A solder-wire arm must swing round a soldering iron and stay where it is set. Design the plate that carries it. Datum: the iron's axis, seen from above, angles anticlockwise from the right.

- Barrel through the plate: 13.97 mm.
- Holder on top: M3 threads at radius 11.8 mm, at 38 and 142 degrees.
- Cushion guide screw: 3.97 mm shoulder at radius 23.5 mm and 69 degrees, passing through the plate; 8 mm washers bear on both faces.
- Wire arm: a tab 9 mm wide on top, its M3 screw 19 mm left of the axis and reaching 3 mm in; its block bears on the plate's left edge, 22 mm out.

The arm must turn from 13 degrees clockwise to 20 anticlockwise of straight left. A 50 N hand can act on it 61 mm below. The spring presses with up to 4.1 N. We need 400 a year.

The plate turns on the barrel itself, in a 14.1 mm hole, so the arm swings about the iron. It is milled from aluminium 6061-T6, 3.5 mm thick, which gives the arm's M3 screw its 3 mm of thread, and anodised.

Two curved slots, 3.4 mm wide at 11.8 mm radius, let the holder's screws lock any angle. A third, 4.4 mm wide at 23.5 mm radius, clears the guide screw. It runs from 49 to 82 degrees, which is the 33 degrees asked for, so its ends limit the turn.

The outline is 44 mm wide, which puts the left edge at 22 mm for the arm's block. The rear edge bulges to 27 mm to enclose the third slot. At that slot's rear end the wall is only 1.3 mm, enough for a spring of 4 N. Both faces have their edges broken for the setter's fingers.

CAD program (FreeCAD, mm):

```python
"""Flange plate."""

import math

import FreeCAD as App
import Part
from FreeCAD import Vector

BREAK = 0.3  # broken edges and small lead-ins
CLEAR = {2: 2.2, 2.5: 2.9, 3: 3.4, 4: 4.5}
FLANGE_T = 3.5
FLANGE_W = 44
FLANGE_CORNER = 2
FLANGE_FRONT, FLANGE_SIDE, FLANGE_BACK = 11.5, 18.5, 27
FLANGE_CUT = (10, -14)  # the left rear corner is cut off from this y to this x
ORBIT = 10  # the plate is set round the iron by so much
LOCK_R = 11.8
LOCK_SLOT = (-15, 60)  # the ends of the right curved slot for the holder's screws; the left one mirrors it
ORBIT_RANGE = (-3, 30)
STOP_R, STOP_ANGLE = 23.5, 69  # where the guide screw stands
STOP_SLOT = 4.4
BARREL_D = 14
TAB_X = 19


def bore(d, depth, lead=BREAK):
    """A flat-ended hole down from z = 0, with a lead-in."""
    points = [(0, 0), (d + 2 * lead, 0), (d, -lead), (d, -depth), (0, -depth), (0, 0)]
    half = Part.Face(Part.makePolygon([Vector(w / 2, 0, z) for w, z in points]))
    return half.revolve(Vector(0, 0, 0), Vector(0, 0, 1), 360)


def flange_outline():
    half = FLANGE_W / 2
    left, right = Vector(-half, FLANGE_SIDE, 0), Vector(half, FLANGE_SIDE, 0)
    sides = Part.makePolygon([left, Vector(-half, -FLANGE_FRONT, 0), Vector(half, -FLANGE_FRONT, 0), right])
    back = Part.Arc(right, Vector(0, FLANGE_BACK, 0), left).toShape()
    outline = Part.Face(Part.Wire(sides.Edges + [back]))
    corner = Part.Face(Part.makePolygon([
        Vector(-half, FLANGE_CUT[0], 0), Vector(FLANGE_CUT[1], FLANGE_BACK, 0),
        Vector(-half, FLANGE_BACK, 0), Vector(-half, FLANGE_CUT[0], 0)]))
    return outline.cut(corner).Faces[0]


def arc_slot(r, first, last, width):
    """A curved slot round the origin, through the plate."""
    def polar(radius, angle):
        a = math.radians(angle)
        return Vector(radius * math.cos(a), radius * math.sin(a), 0)

    w = width / 2
    middle = (first + last) / 2
    first_tip = polar(r, first) + polar(w, first - 90)
    last_tip = polar(r, last) + polar(w, last + 90)
    arcs = [
        Part.Arc(polar(r + w, first), polar(r + w, middle), polar(r + w, last)),
        Part.Arc(polar(r + w, last), last_tip, polar(r - w, last)),
        Part.Arc(polar(r - w, last), polar(r - w, middle), polar(r - w, first)),
        Part.Arc(polar(r - w, first), first_tip, polar(r + w, first)),
    ]
    return Part.Face(Part.Wire([a.toShape() for a in arcs])).extrude(Vector(0, 0, FLANGE_T))


SLOTS = [(LOCK_R, *LOCK_SLOT, CLEAR[3]), (LOCK_R, 180 - LOCK_SLOT[1], 180 - LOCK_SLOT[0], CLEAR[3]),
         (STOP_R, STOP_ANGLE + ORBIT - ORBIT_RANGE[1], STOP_ANGLE + ORBIT - ORBIT_RANGE[0], STOP_SLOT)]
PIVOT_D = BARREL_D + 0.1

flange = flange_outline().extrude(Vector(0, 0, FLANGE_T))
upright = [e for e in flange.Edges if abs(e.CenterOfMass.z - FLANGE_T / 2) < 0.01]
flange = flange.makeFillet(FLANGE_CORNER, upright)
rims = [e for e in flange.Edges if abs(e.CenterOfMass.z - FLANGE_T / 2) > 1]
flange = flange.makeChamfer(BREAK, rims)

flange = flange.cut(bore(PIVOT_D, FLANGE_T).translated(Vector(0, 0, FLANGE_T)))
for slot in SLOTS:
    flange = flange.cut(arc_slot(*slot))
flange = flange.cut(Part.makeCylinder(3 / 2, FLANGE_T + 2, Vector(-TAB_X, 0, -1)))

result = flange
Part.show(result)
```
